Half of a 5.5 kg sliding screen hangs on each of two ropes. At the other end of each rope a mass must balance it, including about 0.07 kg of fittings. It travels 330 mm inside a vertical shaft that is 47 mm square inside and 580 mm long. Taking its top face as datum, an M6 eye bolt enters there by 9 mm and holds a 4 mm guide plate. An M6 screw enters the lower end by 10.4 mm to hold a guide plate, and screw head, washer and plate take 12 mm of length. For transport, a third M6 screw comes through the shaft's wall 40 mm below the top face. The shaft is dry and indoors, and nobody sees inside it. We build 800 a year.

The bar itself should weigh 2.75 - 0.07 = 2.68 kg. After the 330 mm of travel the shaft leaves 250 mm of length, part of it for the lower fittings, so density matters but lead isn't needed.

A 40 mm square steel bar, 210 mm long, weighs 40 x 40 x 210 x 7.85e-6 = 2.64 kg before drilling. That is within 2% of the target, about 0.5 N, which the screen's own friction absorbs. The bar clears the shaft by 3.5 mm a side, leaving room for guide plates to keep steel off steel.

Stock bar needs only sawing, drilling and tapping. Three M6 threads, 12 mm deep in 16 mm holes, sit in the top, the bottom and one side 40 mm down. They are deep enough for the eye bolt and the lower screw to tighten before they bottom. Zinc plating prevents rust in the closed shaft.

The model, in OpenSCAD:

```openscad
// Counterweight.

$fn = 96;

DOWN = [180, 0, 0];
RIGHT = [0, 90, 0];
WEIGHT = 40;
WEIGHT_L = 210;
TRANSIT_DROP = 40;

WEIGHT_TAP = 16;
WEIGHT_HOLES = [
    [[0, 0, 0], [0, 0, 0]],
    [[0, 0, -WEIGHT_L], DOWN],
    [[WEIGHT / 2, 0, -TRANSIT_DROP], RIGHT]
];

// Blind round holes at each place, reach deep.
module holes(d, places, reach = 8) {
    for (place = places)
        translate(place[0])
            rotate(place[1])
                cylinder(d = d, h = 2 * reach, center = true);
}

difference() {
    translate([-WEIGHT / 2, -WEIGHT / 2, -WEIGHT_L])
        cube([WEIGHT, WEIGHT, WEIGHT_L]);
    holes(6, WEIGHT_HOLES, WEIGHT_TAP - 4);
    holes(5, WEIGHT_HOLES, WEIGHT_TAP);
}
```
